In a catamaran test model the roof of the tunnel meets each hull's inner side in a long corner. Both skins are 3 mm plywood, too thin to glue edge to face. Something inside the hull has to join them.

Requirements:
- The corner runs straight for 1,094 mm, from the fore face of the fore bulkhead to the transom.
- The roof's underside is level. The side plank leans 5.6° from upright, moving towards the hull's middle as it goes down.
- That bulkhead and the frames behind it cross the corner every 180 mm and can be notched to suit.
- The joint may have to pass one hull's weight, 220 N, when the boat is lifted.
- Inside a sealed hull; damp at times.
- One for each side of the tunnel: four a year.

A continuous strip gives both skins a proper glue face, and a straight corner needs nothing more than sawn pine. It planes easily and glues well to plywood.

The section is 12 mm high and 8 mm wide at the top. One side is bevelled to the plank's 5.6° lean, so the strip narrows to 6.8 mm at the bottom and the plank lies flat on it over the full 12 mm. The top is square to the upright back and carries the roof.

Over 1,092 mm the roof joint has about 8,700 mm² of glue. One hull's 220 N makes 0.03 MPa, so the width comes from what can be handled and clamped, not from strength. The strip runs through notches in bulkhead and frames, and is 2 mm shorter than the run so that its ends stay clear. The section is constant, so the same strip turned end for end serves the other side.

The part in FreeCAD (millimetres):

```python
"""Tunnel stringer.

x runs along the strip from the middle of its length. y and z start in the corner, where the plank's tunnel face meets the roof's underside; y runs into the hull, z up.
"""

import math

import FreeCAD as App
import Part
from FreeCAD import Vector

LENGTH = 2000
HALF = 125  # half breadth of a hull at the knuckle
CHINE_HALF = 110
CHINE_Z = 104
KNUCKLE_Z = 256
JOINT_X = 900  # routed bows ahead of it, planks on frames behind it
PLANK = 3
FLARE = (HALF - CHINE_HALF) / (KNUCKLE_Z - CHINE_Z)
TRANSOM_T = 6
TRANSOM_X = LENGTH - TRANSOM_T
AFT_RUN = TRANSOM_X - JOINT_X
BATTEN_W, BATTEN_H = 8, 12


def outline(points, x):
    """A face inside the given corners, in the plane of a frame at x."""
    corners = [Vector(x, y, z) for y, z in points]
    return Part.Face(Part.makePolygon(corners + corners[:1]))


PLANK_Y = PLANK * math.hypot(1, FLARE)  # the leaning planks, measured level
BATTEN_L = AFT_RUN - 2
TUNNEL_STRINGER = [(PLANK_Y, 0), (PLANK_Y + FLARE * BATTEN_H, -BATTEN_H), (PLANK_Y + BATTEN_W, -BATTEN_H), (PLANK_Y + BATTEN_W, 0)]
section = TUNNEL_STRINGER
length = BATTEN_L

result = outline(section, -length / 2).extrude(Vector(length, 0, 0))
Part.show(result)
```
